Here is the driven gear for the joint that rolls a robot's forearm. It sits on the tail of a hypoid pinion shaft and takes its motion from a motor pinion with 18 teeth of module 1.

Distances run from the shaft's 12 mm shoulder toward its free end. The tail is 8 mm in diameter and 12.7 mm long, with a 2 mm key that reaches 4.8 mm from the axis and an M4 thread in the end. The motor pinion's axis is 30 mm away, and its teeth lie from 3.5 to 13.5 mm. Three screw heads, 7 mm wide, stand 21 mm from your axis and end 1 mm past the shoulder. The housing is 54 mm in diameter and closes at 17.5 mm.

The shaft must turn 2.33 times slower than the motor. Peak torque is 4.2 N m, reversing, in grease. 1,500 a year.

Forty-two teeth of module 1 give the ratio, 42 / 18, and the 30 mm spacing. The tips are 44 mm across, 5 mm clear of the housing all round, but they pass right over the screw heads. So the teeth start 4 mm from the shoulder, behind a 13 mm hub, and clear the heads by 3 mm.

The 9 mm face lies wholly within the motor pinion's teeth. It carries 4.2 / 0.021 = 200 N, which is light for steel.

The gear is 13 mm long on a 12.7 mm tail. The shaft therefore ends 0.3 mm inside, and the end screw clamps the gear against the shoulder instead of bottoming on the shaft.

It is turned from 16MnCr5, broached for the key, hobbed and case-hardened for wear. The bore is ground last, so the teeth run true. Teeth thinned by 0.04 mm leave room for the slight distortion of hardening.

CAD program (FreeCAD, mm):

```python
"""J4 wheel: the forearm roll joint's driven gear. z = 0 is its face at the shaft's free end; its hub meets the shoulder at z = 13."""

import math
import FreeCAD as App
import Part
from FreeCAD import Vector

J4_WHEEL = (1, 42)
BACKLASH = 0.04  # off each gear, for flanks that are hobbed and case-hardened
WHEEL_Z = -21
THREAD_Z = -8


def polar(radius, angle):
    return Vector(radius * math.cos(math.radians(angle)), radius * math.sin(math.radians(angle)), 0)


def teeth(module, count, backlash):
    """An involute spur gear's outline, 20 degrees, with a tooth on the x axis."""
    pitch = module * count / 2
    base, tip, root = pitch * math.cos(math.radians(20)), pitch + module, pitch - 1.25 * module

    def involute(r):
        angle = math.acos(base / r)
        return math.tan(angle) - angle

    def half(r):
        return math.degrees((math.pi * module / 2 - backlash) / (2 * pitch) + involute(pitch) - involute(r))

    radii, step = (root, (root + tip) / 2, tip), 360 / count
    edges = []
    for k in range(count):
        middle = k * step
        rising = [polar(r, middle - half(r)) for r in radii]
        falling = [polar(r, middle + half(r)) for r in reversed(radii)]
        edges += [
            Part.Arc(*rising).toShape(),
            Part.Arc(rising[-1], polar(tip, middle), falling[0]).toShape(),
            Part.Arc(*falling).toShape(),
            Part.LineSegment(falling[-1], polar(root, middle + step - half(root))).toShape(),
        ]
    return Part.Face(Part.Wire(edges))


# A spur gear: teeth from z = 0, then its hub.
width = 9
hub = 13
length = THREAD_Z - WHEEL_Z
bore = 8
key = 2
key_top = 5

part = teeth(*J4_WHEEL, BACKLASH).extrude(Vector(0, 0, width))
part = part.fuse(Part.makeCylinder(hub / 2, length)).removeSplitter()
part = part.cut(Part.makeCylinder(bore / 2, length))
part = part.cut(Part.makeCone(bore / 2 + 0.3, bore / 2, 0.3))
part = part.cut(Part.makeCone(bore / 2, bore / 2 + 0.3, 0.3, Vector(0, 0, length - 0.3)))
part = part.cut(Part.makeBox(key_top, key, length, Vector(0, -key / 2, 0)))

result = part.removeSplitter()
Part.show(result)
```
